Hold the edges of 15 thin, brittle wafers apart in a moving rack.

- Wafers stand side by side at 6 mm pitch. Two of these parts carry them from below, and two steady them from above.
- Each is fixed on a flat metal prong, 25 mm wide, with 97 mm of length free. Datum: the middle of that length.
- The prong has holes for M3 screws at ±44.5, whose ends stand 3 mm out of its face, and 4 mm locating holes at ±15. It is 5.5 mm thick there.
- Slots in all four must line up.
- Load: 4 N shared by the lower two.
- The surface must not chip or scratch the wafers.
- 800 a year, four per slide.

At 800 a year, with 15 slots in each, a mould pays where milling would not. Acetal is slippery and softer than the wafers.

Sixteen fins at 6 mm pitch form the slots. Each tapers from 2 mm at the base plane to 0.9 mm at its tip, 14.7 mm up. That guides a wafer in and lets the part leave the mould.

The base is crowned, 4.8 mm high in the middle, so a wafer rests on the crest and not along its whole width. Underneath, an arch 2.5 mm deep keeps the wall near 2.3 mm and avoids sink marks.

Two pegs, 3.8 mm in diameter, locate in the prong's holes and bring the slots into line. They are cored out to keep their walls thin. Bosses at the ends take M3 inserts 3 mm long, since threads in acetal would creep.

Everything draws in one direction, so the mould needs no side cores.

The model, in build123d:

```python
"""Comb."""

import math
from build123d import *

def symmetric(half):
    """A closed outline from its right half. Corners are (x, y) or (x, y, radius), anticlockwise."""
    return half + [(-x, *rest) for x, *rest in reversed(half)]


PRONG_W = 25
FINS, FIN_PITCH, FIN_TOP, FIN_ROOT_T, FIN_ROOT_R, FIN_TIP_T, FIN_TIP_W = 16, 6, 14.7, 2, 0.5, 0.9, 24
COMB_L, COMB_EDGE, COMB_CROWN, COMB_HOLLOW, COMB_FOOT, COMB_DRAFT = 97, 2, 4.8, 2.5, 2, 3
COMB_SCREWS, COMB_PEGS = (-44.5, 44.5), (-15, 15)
COMB_BOSS_D = 7
INSERT_D = 4
INSERT_L = 3
PEG_D = 3.8
PEG_L = 2.5
PEG_CORE = 1.6
RISING = (Align.CENTER, Align.CENTER, Align.MIN)


def comb_arch():
    """The hollow under a comb's base."""
    foot = PRONG_W / 2 - COMB_FOOT
    with BuildPart() as arch:
        with BuildSketch(Plane.XZ):
            with BuildLine():
                ThreePointArc((foot, 0), (0, COMB_HOLLOW), (-foot, 0))
                Line((-foot, 0), (foot, 0))
            make_face()
        extrude(amount=COMB_L / 2, both=True)
    return arch.part


def comb_outside():
    """A comb's crowned base and tapered fins, drafted all round."""
    half, lean = PRONG_W / 2, FIN_TOP * math.tan(math.radians(COMB_DRAFT))
    with BuildPart() as comb:
        with BuildSketch(Plane.XZ):
            with BuildLine():
                Polyline((-half, COMB_EDGE), (-half, 0), (half, 0), (half, COMB_EDGE))
                ThreePointArc((half, COMB_EDGE), (0, COMB_CROWN), (-half, COMB_EDGE))
            make_face()
        extrude(amount=COMB_L / 2, both=True)
        with BuildSketch(Plane.YZ):
            with GridLocations(FIN_PITCH, 0, FINS, 1):
                Polygon(*symmetric([(FIN_ROOT_T / 2, 0), (FIN_TIP_T / 2, FIN_TOP)]), align=None)
        extrude(amount=half, both=True)
        fillet(comb.edges().filter_by(GeomType.ELLIPSE), FIN_ROOT_R)
        with BuildSketch():
            Rectangle(PRONG_W, COMB_L)
        with BuildSketch(Plane.XY.offset(FIN_TOP)):
            Rectangle(FIN_TIP_W, COMB_L - 2 * lean)
        loft(ruled=True, mode=Mode.INTERSECT)
    return comb.part


with BuildPart() as comb:
    add(comb_outside())
    add(comb_arch(), mode=Mode.SUBTRACT)
    with Locations(*[(0, y, -PEG_L) for y in COMB_PEGS]):  # pegs bring the slots of all combs into line
        Cone(PEG_D / 2 - 0.05, PEG_D / 2 + 0.05, PEG_L + COMB_HOLLOW + 0.5, align=RISING)
        chamfer(comb.edges().group_by(Axis.Z)[0], 0.3)
        Cone(PEG_CORE / 2 + 0.05, PEG_CORE / 2 - 0.05, PEG_L + COMB_HOLLOW, align=RISING, mode=Mode.SUBTRACT)
    with Locations(*[(0, y) for y in COMB_SCREWS]):  # bosses for the inserts
        Cone(COMB_BOSS_D / 2, COMB_BOSS_D / 2 + 0.05, COMB_HOLLOW + 0.5, align=RISING)
        Cylinder(INSERT_D / 2, INSERT_L + 0.6, align=RISING, mode=Mode.SUBTRACT)
    fillet(comb.edges().filter_by(GeomType.BSPLINE).filter_by(lambda e: e.is_closed), 0.35)  # the roots of pegs and bosses

result = comb.part
```
